Design the lower deck of a six-rotor drone's hub; 60 a year. A second deck lies 100 mm above.

Datum: hub centre, x along one arm, arms every 60°.

- Arm brackets: M3 at radii 253 and 348, 24 mm either side of each arm's line.
- Lead blocks: M3 at 282.5 and 297.5 along each arm, 46 to its left.
- Posts: M3 at radius 346 midway between arms, and at (±77, ±120).
- Controller shelves: M3 at (±97, ±110) and (±191, ±110).
- Power bus: M4 at (±58, 99) and (±58, 195).
- Payload: M5 at (±120, ±190), x varying by 5 mm each way, 245 N in all.
- Antenna socket, 6.35 thread, at (26, -345); M7 button at (-26, 345).

A hard landing pushes an outer bracket up with 1.85 kN and its inner one down with 1.48 kN, shared between both decks. It travels in a case 800 mm wide. Every gram costs payload.

The outermost fixings lie 349 mm from the centre, so a disc of 711 mm takes them all and still fits the case. It is flat with many holes, which suits routing from sheet at 60 a year.

I use 7075-T6, with a yield of about 500 MPa, because the bracket forces enter a thin plate at M3 screws. A full disc weighs 1.1 kg per millimetre, so I stop at 2 mm and take out more metal in windows. Most have corners of 12 mm radius, and the four beside the payload fixings 18 mm, to keep stress from gathering there. A rim 19.5 mm wide remains outside the end and side windows.

The payload holes become slots of 5.5 x 40 mm along x. An M5 bolt can move about 17 mm each way in them, well over the 5 asked, and 22 mm of metal remains between each slot's outer end and the next window. M3 holes are 3.4 mm and M4 holes 4.5 mm, so that brackets and posts can find their places before tightening.

The part in CadQuery (millimetres):

```python
"""Lower plate."""

import math
import cadquery as cq

SIDES = (-1, 1)
CLEAR = {3: 3.4, 4: 4.5, 5: 5.5, 6: 6.6}
ARM_ANGLES = (0, 60, 120, 180, 240, 300)
HUB_R = 355.5
PLATE_T = 2
RIM_R, WINDOW_CORNER = 336, 6
ARM_SLOT_R, ARM_SLOT_L, ARM_SLOT_W = 304, 72, 30
END_WINDOW_Y = 214
LOWER_WELL_W, LOWER_WELL_L = 104, 180
LOWER_CROSS_Y, LOWER_CROSS_W, LOWER_CROSS_L = 143, 130, 70
LOWER_END_NARROW, LOWER_END_WIDE = 96, 152
LOWER_SIDE_X, LOWER_SIDE_Y = 215, (57, 120)
LOWER_BAY_X, LOWER_BAY_W, LOWER_BAY_L = 142, 116, 180
LOWER_CORNER_AT, LOWER_CORNER_W, LOWER_CORNER_L = (196, 163), 72, 62
WIRE_HOLE_D, WIRE_HOLES = 24, ((83, 146), (83, 175), (272, 146), (256, 172))
PAYLOAD_SLOT_AT, PAYLOAD_SLOT_L, PAYLOAD_SLOT_W = (120, 190), 40, 5.5  # for M5 payload bolts, close to the inner brackets
RIM_POST_R = 346
INNER_POST_AT = (77, 120)
SMA_X, SMA_Y, SMA_HOLE = 26, -345, 6.5  # SMA bulkhead, 1/4-36
BUTTON_AT = (-26, 345)
BUTTON_HOLE = 7.2
BRACKET_SCREW_Y = 24
OUTER_BRACKET_R, INNER_BRACKET_R = 348, 253
BLOCK_AT = (290, 46)
BULLET_PITCH = 15
SHELF_X = 144
SHELF_POST_AT = (47, 110)
BOX_Y = 147
BOX_SCREW_AT = (58, 48)


def corners(x, y):
    return [(i * x, j * y) for i in SIDES for j in SIDES]


def polar(r, angle):
    return r * math.cos(math.radians(angle)), r * math.sin(math.radians(angle))


def turned(point, angle):
    x, y = point
    c, s = polar(1, angle)
    return x * c - y * s, x * s + y * c


def rounded_windows(points, width, length, radius):
    return cq.Workplane("XY").pushPoints(points).rect(width, length).extrude(PLATE_T).edges("|Z").fillet(radius)


BRACKET_HOLES = [turned((r, s * BRACKET_SCREW_Y), a) for a in ARM_ANGLES for r in (OUTER_BRACKET_R, INNER_BRACKET_R) for s in SIDES]
POST_HOLES = [polar(RIM_POST_R, a + 30) for a in ARM_ANGLES] + corners(*INNER_POST_AT)
BLOCK_HOLES = [turned((BLOCK_AT[0] + s * BULLET_PITCH / 2, BLOCK_AT[1]), a) for a in ARM_ANGLES for s in SIDES]
SHELF_HOLES = [(s * SHELF_X + x, y) for s in SIDES for x, y in corners(*SHELF_POST_AT)]
BOX_HOLES = [(x, BOX_Y + y) for x, y in corners(*BOX_SCREW_AT)]

rim = cq.Workplane("XY").circle(RIM_R).extrude(PLATE_T)
side_window = (
    cq.Workplane("XY")
    .box(HUB_R, LOWER_SIDE_Y[1] - LOWER_SIDE_Y[0], PLATE_T, centered=False)
    .translate((LOWER_SIDE_X, LOWER_SIDE_Y[0], 0))
    .intersect(rim)
    .edges("|Z")
    .fillet(2 * WINDOW_CORNER)
)
end_window = (
    cq.Workplane("XY")
    .polyline([
        (LOWER_END_NARROW / 2, END_WINDOW_Y),
        (LOWER_END_WIDE / 2, RIM_R + 2),
        (-LOWER_END_WIDE / 2, RIM_R + 2),
        (-LOWER_END_NARROW / 2, END_WINDOW_Y),
    ])
    .close()
    .extrude(PLATE_T)
    .intersect(rim)
    .edges("|Z")
    .fillet(2 * WINDOW_CORNER)
)
rim_windows = side_window.mirror("YZ", union=True).union(end_window).mirror("XZ", union=True)
arm_slots = (
    cq.Workplane("XY")
    .polarArray(ARM_SLOT_R, 0, 360, 6)
    .rect(ARM_SLOT_L, ARM_SLOT_W)
    .extrude(PLATE_T)
    .edges("|Z")
    .fillet(3)
)

plate = (
    cq.Workplane("XY")
    .circle(HUB_R)
    .extrude(PLATE_T)
    .cut(rim_windows)
    .cut(rounded_windows([(0, s * LOWER_CROSS_Y) for s in SIDES], LOWER_CROSS_W, LOWER_CROSS_L, 2 * WINDOW_CORNER))
    .cut(rounded_windows([(0, 0)], LOWER_WELL_W, LOWER_WELL_L, 2 * WINDOW_CORNER))
    .cut(rounded_windows([(s * LOWER_BAY_X, 0) for s in SIDES], LOWER_BAY_W, LOWER_BAY_L, 2 * WINDOW_CORNER))
    .cut(rounded_windows(corners(*LOWER_CORNER_AT), LOWER_CORNER_W, LOWER_CORNER_L, 3 * WINDOW_CORNER))
    .cut(arm_slots)
    .cut(cq.Workplane("XY").pushPoints(corners(*PAYLOAD_SLOT_AT)).slot2D(PAYLOAD_SLOT_L, PAYLOAD_SLOT_W).extrude(PLATE_T))
)

for points, diameter in (
    ([at for hole in WIRE_HOLES for at in corners(*hole)], WIRE_HOLE_D),
    (BRACKET_HOLES + POST_HOLES + BLOCK_HOLES + SHELF_HOLES, CLEAR[3]),
    (BOX_HOLES, CLEAR[4]),
    ([(SMA_X, SMA_Y)], SMA_HOLE),
    ([BUTTON_AT], BUTTON_HOLE),
):
    plate = plate.faces(">Z").workplane(origin=(0, 0, 0)).pushPoints(points).hole(diameter)

result = plate
```
